Inside a robotic finger's knuckle, a hardened steel worm climbs round a fixed wheel and so bends the finger through 92°. Design that wheel.

It sits on a 3 mm pin, our datum. The worm's axis passes 11.5 mm away; it has one start, 2.2 mm lead, 8.3 mm pitch diameter and 25° flanks, with a thread 0.3 mm thinner than standard. The knuckle's floor, 5.5 mm below the pin's axis, give or take 0.02 mm, is flat and must stop the wheel turning. The finger's lugs leave 9.4 mm of width, and the slot that the teeth run in is 6 mm wide.

Two things wrap round the wheel beside the teeth. On one side a doubled 0.6 mm cord, its two strands side by side and centred 3.8 mm from the middle plane, must lie at 5.45 mm radius, since that sets how far the fingertip curls. On the other a 0.4 mm thick motor lead must never bend tighter than 4 mm radius.

Worst load is 1.4 N m with the motor off. Grease is allowed. 480 a year.

Sliding against hardened steel calls for bronze. I turn a phosphor bronze blank, plunge-hob it, and mill the flat.

A 2.2 mm lead means module 0.7, and 11.5 mm between centres leaves a 7.35 mm pitch radius: 21 teeth. The rim is 5.5 mm wide and throated, so the teeth wrap the worm. A profile shift of 0.4 uses the room that the thin steel thread leaves, and the roots become about 1.6 mm thick. If one tooth takes all of 1.4 / 0.00735 = 190 N at its tip, it sees 190 x 1.65 / 2.35 = 133 MPa.

The flat lies 5.48 mm from the bore's centre, 0.02 mm off the floor, so the pin normally goes through. It removes only teeth that the worm never reaches. Flat and floor are each held to 0.02 mm either way, so at worst they overlap by 0.02 mm, and the bore's play gives back only 0.01 mm. I then rub the flat on a stone until the pin goes in.

The hubs make the piece 9.2 mm wide. The cord's is 10.3 mm across, which puts the cord's middle at 5.45 mm. The lead's is 7.6 mm, for a 4 mm bend.

CAD program (FreeCAD, mm):

```python
"""The wheel, with the pin along Z, the middle plane at z = 0 and the knuckle's floor toward -Y."""

import math
import FreeCAD as App
import Part
from FreeCAD import Vector

MODULE, TEETH, WORM_PITCH_D, PRESSURE_ANGLE, BACKLASH, SHIFT = 0.7, 21, 8.3, 25, 0.05, 0.4
THICKER = 2 * SHIFT * MODULE * math.tan(math.radians(PRESSURE_ANGLE))  # what the profile shift adds to the bronze teeth, and takes off the steel thread
WHEEL_R, WHEEL_W, WHEEL_HUB_W, SECTOR_FLAT, SECTOR_PLAY = MODULE * TEETH / 2, 5.5, 9.2, 5.5, 0.02
CENTRES = WHEEL_R + WORM_PITCH_D / 2
WHEEL_D, THROAT_R, HOB_PITCH_D, END_LIFT = 16.8, 3.3, 10, 0.4  # the hob is a little larger than the worm, which crowns the teeth; a shallower pass across the face eases their ends
LEAD = math.pi * MODULE
LEAD_ANGLE = math.degrees(math.atan(MODULE / WORM_PITCH_D))
PIN_D = 3
FINGER_HUB_D = 10.3
LEAD_HUB_D = 7.6
UP, DOWN = Vector(0, 0, 1), Vector(0, 0, -1)


def polar(r, angle, z=0):
    return Vector(r * math.cos(math.radians(angle)), r * math.sin(math.radians(angle)), z)


def throat_lift(z):
    """How much higher the hob leaves the teeth at a distance from the wheel's middle plane."""
    return min(HOB_PITCH_D / 2 - math.sqrt(HOB_PITCH_D ** 2 / 4 - z * z), END_LIFT)


def wheel_teeth():
    """The throated rim, about Z, with a tooth on +Y. Its teeth wrap the worm and, being crowned, bear in the middle of their width."""
    pressure = math.radians(PRESSURE_ANGLE)
    base, tip = WHEEL_R * math.cos(pressure), WHEEL_D / 2
    twist = math.degrees(WHEEL_W * math.tan(math.radians(LEAD_ANGLE)) / WHEEL_R)

    def involute(r):
        a = math.acos(min(base / r, 1))
        return math.tan(a) - a

    def section(z):
        root = WHEEL_R + (SHIFT - 1.25) * MODULE + throat_lift(z)
        thick = LEAD / 2 + THICKER - BACKLASH + 2 * throat_lift(z) * math.tan(pressure)
        middle = (root + tip) / 2

        def at(k, r, side):
            half = math.degrees(thick / 2 / WHEEL_R + involute(WHEEL_R) - involute(r))
            return polar(r, 90 + 360 * k / TEETH + twist * z / WHEEL_W + side * half, z)

        edges = []
        for k in range(TEETH):
            edges += [
                Part.Arc(at(k, root, -1), at(k, middle, -1), at(k, tip, -1)).toShape(),
                Part.LineSegment(at(k, tip, -1), at(k, tip, 1)).toShape(),
                Part.Arc(at(k, tip, 1), at(k, middle, 1), at(k, root, 1)).toShape(),
                Part.LineSegment(at(k, root, 1), at((k + 1) % TEETH, root, -1)).toShape(),
            ]
        return Part.Wire(edges)

    rim = Part.makeLoft([section(k * WHEEL_W / 4) for k in range(-2, 3)], True, False, False, 8)
    return rim.cut(Part.makeTorus(CENTRES, THROAT_R))


cord_hub_d = FINGER_HUB_D

teeth = wheel_teeth()
wheel = teeth.multiFuse([
    Part.makeCylinder(cord_hub_d / 2, WHEEL_HUB_W / 2, Vector(0, 0, 0), UP),  # the cord lies on this hub
    Part.makeCylinder(LEAD_HUB_D / 2, WHEEL_HUB_W / 2, Vector(0, 0, 0), DOWN),  # the loop of the motor's lead can't close tighter than this one
]).removeSplitter()
wheel = wheel.cut(Part.makeBox(20, 10 + SECTOR_PLAY - SECTOR_FLAT, 10, Vector(-10, -10, -5)))
wheel = wheel.cut(Part.makeCylinder((PIN_D + SECTOR_PLAY) / 2, 10, Vector(0, 0, -5)))

result = wheel.removeSplitter()
Part.show(result)
```
